Half of a swinging sampler tower's outer skin: it covers the mechanism on the left and gives a clear door an edge to close on. 600 a year, over five years. Datum: the swing axis at the tower's underside; x toward the nose, y to the right, z up, in mm.

- The other half meets it at y = 0. Its tongue, 1.3 inside the common outline, reaches to y −2.3.
- The inner frame's left face is at y −30, with M3 threads at x 22, z 17 and 297.
- Contents to enclose: up to 28 behind the axis, out to y −32 (−34 beside the axis), up to z 304.
- Underneath, a Ø48 collar enters on the axis, and a sled passes down through x 64 to 110, y −20 and up.
- The door covers z 22 to 182 at the nose. Its magnet, at (110.5, −26, 102), needs a steel washer opposite, and a reed switch sits behind that.
- The switch's two 1 mm leads must run up the nose and back along z 286, clear of the sled.
- An M3 reference pin stands in the underside at (98, −27).
- A label, 74 × 26, goes on the side.

A curved skin with ledges, ribs and screw seats on its inside would be many pieces in sheet metal. At 3,000 over five years a mould pays, so this half is injection moulded in ABS with a 2.5 mm wall.

Everything is arranged for a tool that opens sideways, without slides. The seam is the open side, floor and roof have 1° of draft, and both openings in the floor widen toward the seam. Only the reference pin's hole is drilled afterwards.

The seam edge has a rebate that leaves an outer lip of 1.2 mm; the tongue lies behind it with 0.1 mm of play. The rebate's floor is at y −2.8, 0.5 mm beyond the tongue's tip. At y −2.3 the two would meet, and might hold the bosses off the frame. Two bosses reach in to the frame at y = −30, and their screw heads sit in wells.

At the nose the wall ends in a leaning edge for the door. A ledge behind it carries the washer, with the reed switch at its back. The ledge is 1.5 mm thick, 60 % of the wall it stands on; at 2.6 mm, more than the wall, it would leave a sink mark outside. Eight pairs of ribs, 1 mm apart, hold the leads against the wall. The label lies in a recess 0.4 mm deep. That measures 74.6 × 26.6, which leaves 0.3 mm all round; at the label's own size there would be no play.

The part in CadQuery (millimetres):

```python
"""Left shell."""

import math
import cadquery as cq

UP = (0, 0, 1)
PLUS_X = (1, 0, 0)
PLUS_Y = (0, 1, 0)
MINUS_Y = (0, -1, 0)
CLEAR = {2: 2.4, 3: 3.4, 4: 4.5, 5: 5.5}
DRAFT, SHUT_OFF_ANGLE = 1, 3.5
SLOPE = math.tan(math.radians(DRAFT))
SHUT_OFF = math.tan(math.radians(SHUT_OFF_ANGLE))  # where the halves of a mould meet in a window
COLLAR_D = 48
TOWER_H, TOWER_HALF, SPINE_R, SHELL_WALL, SEAM = 308, 35, 43, 2.5, 0.3
NOSE_X, NOSE_CROWN, NOSE_LEAN, NOSE_CORNER = 112, 5, 24, 4
SPINE_FLAT, SPINE_FLAT_Z = 37.5, (101, 126)
SHELL_SCREW_X = 22
SHELL_SCREW_Z = (17, 297)
LAP_LIP = 1.2
LAP_DEEP, LAP_END = 2, 0.5  # how far the other half's tongue reaches in, and the play at its tip
BADGE_X, BADGE_Z = (41.7, 116.3), (249.7, 276.3)  # the label, with 0.3 of play all round
DOOR_Z = (22, 182)
DOOR_PIVOT = (67, 29.5)
CATCH_Z = 102
CATCH_X = 113
REED_AT = (CATCH_X - 8, SHELL_WALL - TOWER_HALF, CATCH_Z + 2)
DOOR_LEAD_D, DOOR_LEAD_TOP, DOOR_LEAD_CLIP_Z, DOOR_LEAD_CLIP_X = 1, 286, (135, 180, 225, 268), (92, 66, 40, 4)  # up the nose and back above the sled
LEAD_RIB = (6, 1.2, 3)  # length, thickness and height
TEACH_PIN = (98, -27)
CHANNEL_W = 60


def prism(corners, axis, span):
    """Extrudes corners along "x" (they are y, z), "y" (x, z) or "z" (x, y) over span."""
    plane, origin, way = {
        "x": ("YZ", (span[0], 0, 0), 1),
        "y": ("XZ", (0, span[0], 0), -1),
        "z": ("XY", (0, 0, span[0]), 1),
    }[axis]
    return cq.Workplane(plane, origin=origin).polyline(corners).close().extrude(way * (span[1] - span[0]))


DOOR_JAMB = NOSE_X - 4.5
DOOR_DRAFT = 0.6
DOOR_SLOPE = math.tan(math.radians(DOOR_DRAFT))
FLANGE_Y = CHANNEL_W / 2


def behind_jamb(gap, span):
    """All that lies behind the leaning edge on which the door closes."""
    return prism([(0, -TOWER_H), (DOOR_JAMB + gap - NOSE_LEAN, -TOWER_H), (DOOR_JAMB + gap + NOSE_LEAN, TOWER_H), (0, TOWER_H)], "y", span)


def nose_body(inset):
    """The flat-sided body with its crowned nose, which leans forward."""
    half, corner, tip = TOWER_HALF - inset, NOSE_X - inset, NOSE_X + NOSE_CROWN - inset
    points = [cq.Vector(corner, -half, 0), cq.Vector(0, -half, 0), cq.Vector(0, half, 0), cq.Vector(corner, half, 0)]
    edges = [cq.Edge.makeLine(a, b) for a, b in zip(points, points[1:])]
    for side in (1, -1):
        edges.append(cq.Edge.makeTangentArc(cq.Vector(tip, 0, 0), cq.Vector(-0.04, side, 0), cq.Vector(corner, side * half, 0)))
    plan = cq.Face.makeFromWires(cq.Wire.assembleEdges(edges))
    plan = plan.fillet2D(NOSE_CORNER - inset, [v for v in plan.Vertices() if abs(v.X - corner) < 0.01])
    return cq.Solid.extrudeLinear(plan, cq.Vector(NOSE_LEAN, 0, TOWER_H))


def shell_body(side, inset):
    """One half of the tower's outside (side -1 or 1), or what lies so far within it."""
    seam, far = (SEAM if not inset else -1) * side, (SPINE_R + 2) * side
    low, high, flat = inset, TOWER_H - inset, -SPINE_FLAT + inset
    relief = cq.Wire.makePolygon(
        [
            cq.Vector(x, -2 * side, z)
            for x, z in (
                (flat, -1),
                (flat, SPINE_FLAT_Z[0] + inset / 8),
                (flat - 8, SPINE_FLAT_Z[1] + 8),
                (-60, SPINE_FLAT_Z[1] + 8),
                (-60, -1),
            )
        ],
        close=True,
    )
    return (
        cq.Workplane(obj=nose_body(inset))
        .union(cq.Workplane("XY").circle(SPINE_R - inset).extrude(TOWER_H))
        .intersect(prism([(seam, low + seam * side * SLOPE), (far, low + far * side * SLOPE), (far, high - far * side * SLOPE), (seam, high - seam * side * SLOPE)], "x", (-60, 150)))
        .cut(cq.Workplane(obj=cq.Solid.extrudeLinear(relief, [], cq.Vector(40 * SLOPE, 40 * side, 0))))
    )


def floor_openings():
    """For the collar and the sled; both widen toward the seam."""
    rounded = ((60, -23), (110, -22), (110, 27))
    sled = (
        prism([(60, -23), (110, -22), (112, 0), (110, 27), (72, 32), (60, 32), (58, 0)], "z", (-3, 6))
        .edges("|Z")
        .filter(lambda e: (round(e.Center().x), round(e.Center().y)) in rounded)
        .fillet(3)
    )
    return (
        cq.Workplane("XY", origin=(0, 0, -3))
        .circle((COLLAR_D + 2) / 2)
        .extrude(8)
        .union(sled)
        .intersect(prism([(-40, 0), (0, -40 * SHUT_OFF), (40, 0), (40, 6), (-40, 6)], "x", (-60, 150)))
    )


def shell(side):
    """What both halves share: wall, door opening, and the openings underneath."""
    low, high = DOOR_Z
    flare = 50 * DOOR_SLOPE
    door = prism([(0, low), (50 * side, low - flare), (50 * side, high + flare), (0, high)], "x", (DOOR_PIVOT[0] - 6.7, 150))  # on the right half, the open door rests against this edge
    if side < 0:
        door = door.cut(behind_jamb(0, (-60, 1)))
    return (
        shell_body(side, 0)
        .faces(">Z")
        .edges()
        .filter(lambda e: abs(e.Center().y) > 1)
        .fillet(1.5)
        .cut(shell_body(side, SHELL_WALL))
        .cut(floor_openings())
        .cut(door)
    )


def lap(inset):
    """What lies so far within the outline of the seam, on its left."""
    seam = cq.Face.makePlane(1000, 1000, cq.Vector(0, SEAM, 0), cq.Vector(*PLUS_Y))
    section = shell_body(1, inset).val().intersect(seam).Faces()[0]
    return cq.Workplane(obj=cq.Solid.extrudeLinear(section, cq.Vector(0, -(LAP_DEEP + LAP_END + 2 * SEAM), 0)))


def screw_cones(y, d, length):
    """Round bosses or wells at the two screws, from y outward; they widen on the way."""
    cones = cq.Workplane("XY")
    for z in SHELL_SCREW_Z:
        cones = cones.add(cq.Solid.makeCone(d / 2, d / 2 + length * SLOPE, length, cq.Vector(SHELL_SCREW_X, y, z), cq.Vector(*MINUS_Y)))
    return cones.combine()


def screw_wells():
    """For the heads of the two screws that show."""
    return screw_cones(-FLANGE_Y - 2, 6.4, 10)


def lead_clips():
    """Pairs of ribs on the left wall; both leads of the door switch lie between them, one on the other, and are glued there."""
    (length, t, high), wall = LEAD_RIB, SHELL_WALL - TOWER_HALF
    places = [(REED_AT[0], z, UP) for z in DOOR_LEAD_CLIP_Z] + [(x, DOOR_LEAD_TOP, PLUS_X) for x in DOOR_LEAD_CLIP_X]
    ribs = cq.Workplane("XY")
    for x, z, along in places:
        depth = min(wall, -math.sqrt(max((SPINE_R - SHELL_WALL) ** 2 - x**2, 0)))
        pair = (
            cq.Workplane(cq.Plane(origin=(x, depth - 1, z), xDir=along, normal=PLUS_Y))
            .rarray(1, DOOR_LEAD_D + t, 1, 2)
            .rect(length, t)
            .extrude(high + 1, taper=DRAFT)
        )
        ribs = ribs.add(pair)
    return ribs.combine()


def left_moulding():
    inner = TOWER_HALF - SHELL_WALL
    # they bear on the frame
    bosses = screw_cones(-FLANGE_Y, 9.6, 10).intersect(shell_body(-1, 0.5))
    screw_holes = (
        cq.Workplane("XZ", origin=(0, -FLANGE_Y, 0))
        .pushPoints([(SHELL_SCREW_X, z) for z in SHELL_SCREW_Z])
        .circle(3.8 / 2)
        .extrude(2)
    )
    badge = (
        prism([(BADGE_X[0], BADGE_Z[0]), (BADGE_X[1], BADGE_Z[0]), (BADGE_X[1], BADGE_Z[1]), (BADGE_X[0], BADGE_Z[1])], "y", (-TOWER_HALF - 1, -TOWER_HALF + 0.4))
        .edges("|Y")
        .fillet(1)
    )
    # ledge for the keeper of the door magnet
    ledge = (
        cq.Workplane("ZX", origin=(CATCH_X - 3.85, -inner - 0.5, CATCH_Z))
        .rect(10, 1.5)  # 60 % of the wall, against a sink mark
        .extrude(11, taper=DRAFT)
    )
    return (
        shell(-1)
        .cut(lap(LAP_LIP))  # rebate for the other half's tongue
        .union(bosses)
        .union(lead_clips())
        .cut(screw_wells())
        .cut(screw_holes)
        .cut(badge)  # badge recess
        .union(ledge)
    )


teach_hole = cq.Workplane("XY", origin=(*TEACH_PIN, -1)).circle(CLEAR[3] / 2).extrude(6)

result = left_moulding().cut(teach_hole)
```
